- Presses the upper roll of a welding wire feeder on the wire, and lifts it for threading.
- Datum: the point where the rolls grip the wire; x along the wire, z up, in mm. Depth is measured forward from the wall behind the lever.
- Pivot: shoulder screw 8 across and 10 long, at x = 46, z = 18.
- Roll: a ball bearing 10 × 30 × 9 straight above the grip, its axis at z = 15.6. Its rear face is 11.4 ahead of the wall.
- Spring: 135 N downward at x = −32, z = 16, through a cup 9.6 across with a short conical nose. The cup slides on an upright screw with a 6 mm sleeve, 5 ahead of the wall. This screw must swing away toward −x when the spring is eased.
- The wire needs about 230 N.
- Opens by 22°, by hand. Dust and copper flakes.
- 400 a year.

The positions set the leverage: the spring acts 78 mm from the pivot and the roll 46 mm, so 135 × 78 / 46 = 229 N reaches the wire.

I mill the lever from C45, 9.8 mm thick, which leaves 0.1 mm behind it and room for a 1.5 mm washer under the bearing. The bearing's M10 screw threads straight into the lever. The bar is 20 mm high there. With 135 N at 32 mm, the section beside the thread sees 4,320 / 572 = 8 MPa, so it hardly bends. The roll's middle is 10.9 mm ahead of the lever's, so its 229 N also twists the lever, with 2,500 N mm that the pivot must take. Play of 0.06 mm in the 9.8 mm long bore lets the lever lean by 0.06 / 9.8 = 0.006, or 0.35°, so the roll stays nearly square to the wire.

The tail is a fork, open toward −x, with a slot of 6.1 mm for the sleeve. The cup rests in a shallow hollow behind a hump of 0.9 mm. The screw can't slip out under load, but it swings free once the spring is eased.

A 6 mm pin pressed in near the tail is the handle. Blackening keeps off rust without filling the 8 mm pivot bore.

CAD program (CadQuery, mm):

```python
"""Pressure lever. The rolls grip the wire at x = -32, z = 116; the wall behind the lever is at y = -26, and forward is -y."""

import math
import cadquery as cq

LEAD = 0.5  # lead-in chamfer
PRESS = 0.01
BEARINGS = {"6200": (10, 30, 9, 16.4)}
FEEDER_Y = (-62, -16)
WIRE_Z = 116
WIRE_D = 1.2
FEED_ROLL_X = -32
LEVER_PIVOT = (14, 134)
LEVER_T = 9.8
TENSION_PIVOT = (-64, 82)
TENSION_SEAT = 50


def band(plane, circles):
    """The wire of an outline: arcs, and the tangents between them."""
    pairs = list(zip(circles, circles[1:] + circles[:1]))
    normals = [math.atan2(b[1] - a[1], b[0] - a[0]) - math.acos((a[2] - b[2]) / math.dist(a[:2], b[:2])) for a, b in pairs]
    on = lambda c, t: (c[0] + c[2] * math.cos(t), c[1] + c[2] * math.sin(t))
    outline = plane.moveTo(*on(circles[0], normals[-1]))
    for k, (a, b) in enumerate(pairs):
        sweep = (normals[k] - normals[k - 1]) % math.tau - (math.tau if a[2] < 0 else 0)
        outline = outline.threePointArc(on(a, normals[k - 1] + 0.5 * sweep), on(a, normals[k]))
        outline = outline.lineTo(*on(b, normals[k]))
    return outline.close()


PRESSURE_Z = WIRE_Z + (WIRE_D + BEARINGS["6200"][1]) / 2
FEED_FLOOR = FEEDER_Y[1] - 10
TENSION_Y = FEED_FLOOR - 5
LEVER_FACE = cq.Workplane("XZ", origin=(0, FEED_FLOOR - LEVER_T - 0.1, 0))
AXLE_THREAD = 10
FORK_X, FORK_Z = TENSION_PIVOT[0], TENSION_PIVOT[1] + TENSION_SEAT
FORK_D = 2 * 3.05
LEVER_HANDLE = 6 - PRESS
PRESSURE_LEVER = [
    (*LEVER_PIVOT, 10),
    (FEED_ROLL_X, PRESSURE_Z, 10),
    (FORK_X, FORK_Z + 20, -20),
    (FORK_X - 7, FORK_Z - 4.1, 5),
    (FEED_ROLL_X, PRESSURE_Z, 10),
]

# fork
fork = (
    cq.Workplane("XY", origin=(0, 0, FORK_Z + 3))
    .center(FORK_X + (1.2 - 15) / 2, TENSION_Y)
    .slot2D(15 + 1.2 + FORK_D, FORK_D)
    .extrude(-13)
)

result = (
    band(LEVER_FACE, PRESSURE_LEVER)
    .extrude(-LEVER_T)
    # pivot
    .pushPoints([LEVER_PIVOT])
    .cskHole(8, 8 + 2 * LEAD, 90)
    # thread for the roll
    .pushPoints([(FEED_ROLL_X, PRESSURE_Z)])
    .hole(AXLE_THREAD)
    # dowel holes
    .pushPoints([(FORK_X + 11, FORK_Z - 3.5)])
    .cskHole(LEVER_HANDLE, LEVER_HANDLE + 2 * LEAD, 90)
    .cut(fork)
)
```
